- Seals the joint between a vacuum pump's housing and its oil box, against mineral oil and gas at up to 0.5 bar gauge.
- Datum: shaft axis; x across, y up, in mm.
- Oil box flange: x ±84, y −95 to 119, corners of 9 mm radius. Between y = −67 and 89 the faces are only ±78 wide, because cooling air passes beside them.
- Oil box opening: x ±64, y −88 to 114.
- Four M8 screws at (±75, 105) and (±75, −81) press the joint together.
- The pump cartridge reaches through the joint: x ±61, y −84 to 98. It stays in place when the seal is changed.
- Both faces are milled flat. The oil box's face has blind recesses under the seal: a groove 5.3 mm wide along x = ±72, from y = −74.6 to 98.6, and two slots 4.9 mm wide at each screw, 9 mm above and below it, from x = ±66.6 to ±79.7. The pump runs for weeks, with surfaces up to 75 °C.
- Quantity: 3,000 a year.

Two flat milled faces with a wide, irregular outline call for a flat seal. It is cut with a steel-rule die from 1 mm NBR sheet, which withstands mineral oil and is taken as pressed to 0.8 mm.

The seal is one closed frame, without a split that could leak. Its opening is 128 × 202 mm. The cartridge leaves 3 mm on each side and 4 mm below, so the frame slides off over it and the pump need not be taken apart.

Outside, the frame follows the faces, including the narrower sides: rubber beyond x = ±78 there would stand in the cooling air. This leaves a strip 14 mm wide at the sides, 7 mm below and 5 mm on top. The side strips are not pressed over their full width: the oil box's groove leaves about 5 mm inside it and 3 mm outside, and the slots at the screws leave only 2.6 mm toward the opening. That is enough for 0.5 bar, or 0.05 N/mm²: NBR with a modulus of about 4 N/mm², squeezed by a fifth, presses on the faces with at least 0.8 N/mm². The gas pushes on the 0.8 mm edge of the rubber with just 0.04 N per mm of its length; even with an oily friction of 0.1, the two faces of the 2.6 mm hold 2 × 0.1 × 0.8 × 2.6 = 0.4 N per mm.

The four M8 screws pass through 9 mm holes, which also keep the frame in place. They keep 6.5 mm of rubber toward the opening and 4.5 mm toward the outer edge, enough for a clean cut.

The model, in FreeCAD:

```python
"""Gasket. A frame that comes off over the cartridge."""

import math

import FreeCAD as App
import Part
from FreeCAD import Vector

Z = Vector(0, 0, 1)
CLEAR_M8 = 9
HALF_W, TOP, BOTTOM, CORNER, WAIST = 84, 119, -95, 9, 78
MIDDLE = (TOP + BOTTOM) / 2
BODY_BOLTS = [(x, MIDDLE + y) for x in (-75, 75) for y in (-93, 93)]
GASKET_T = 1
ROOM_HALF_W = 63
ROOM_LOW = -88
FIN_TOP = 91
FIN_PITCH = 14.6
FINS = 12
FIN_LOW = FIN_TOP - (FINS - 1) * FIN_PITCH


def at(points, z):
    return [Vector(x, y, z) for x, y in points]


def outline(*corners):
    """A face from corners (x, y) or (x, y, radius)."""
    points = at([c[:2] for c in corners], 0)
    bends = []
    for i, (corner, p) in enumerate(zip(corners, points)):
        if len(corner) == 2:
            bends.append([p])
            continue
        r = corner[2]
        back = (points[i - 1] - p).normalize()
        ahead = (points[(i + 1) % len(points)] - p).normalize()
        half_angle = back.getAngle(ahead) / 2
        inward = (back + ahead).normalize()
        start = p + back * (r / math.tan(half_angle))
        middle = p + inward * (r / math.sin(half_angle) - r)
        end = p + ahead * (r / math.tan(half_angle))
        bends.append([start, middle, end])
    edges = []
    for bend, following in zip(bends, bends[1:] + bends[:1]):
        if len(bend) == 3:
            edges.append(Part.Arc(*bend).toShape())
        edges.append(Part.LineSegment(bend[-1], following[0]).toShape())
    return Part.Face(Part.Wire(edges))


def mirrored(corners):
    return [(-x, *rest) for x, *rest in reversed(corners)]


def symmetric(*half):
    """An outline from its right half."""
    return outline(*half, *mirrored(half))


def panel(x0, x1, y0, y1, r):
    return outline((x0, y0, r), (x1, y0, r), (x1, y1, r), (x0, y1, r))


def holes(mouths, out, d, depth):
    return [Part.makeCylinder(d / 2, depth, mouth, out * -1) for mouth in mouths]


def flange_outline():
    return symmetric((HALF_W, BOTTOM, CORNER), (HALF_W, FIN_LOW + 1), (WAIST, FIN_LOW + 2), (WAIST, FIN_TOP - 2), (HALF_W, FIN_TOP - 1), (HALF_W, TOP, CORNER))


def gasket_window():
    return panel(-ROOM_HALF_W - 1, ROOM_HALF_W + 1, ROOM_LOW, TOP - 5, 5)


gasket = flange_outline().extrude(Z * GASKET_T)
gasket = gasket.cut(gasket_window().extrude(Z * GASKET_T))
gasket = gasket.cut(holes(at(BODY_BOLTS, GASKET_T), Z, CLEAR_M8, GASKET_T))

result = gasket
Part.show(result)
```
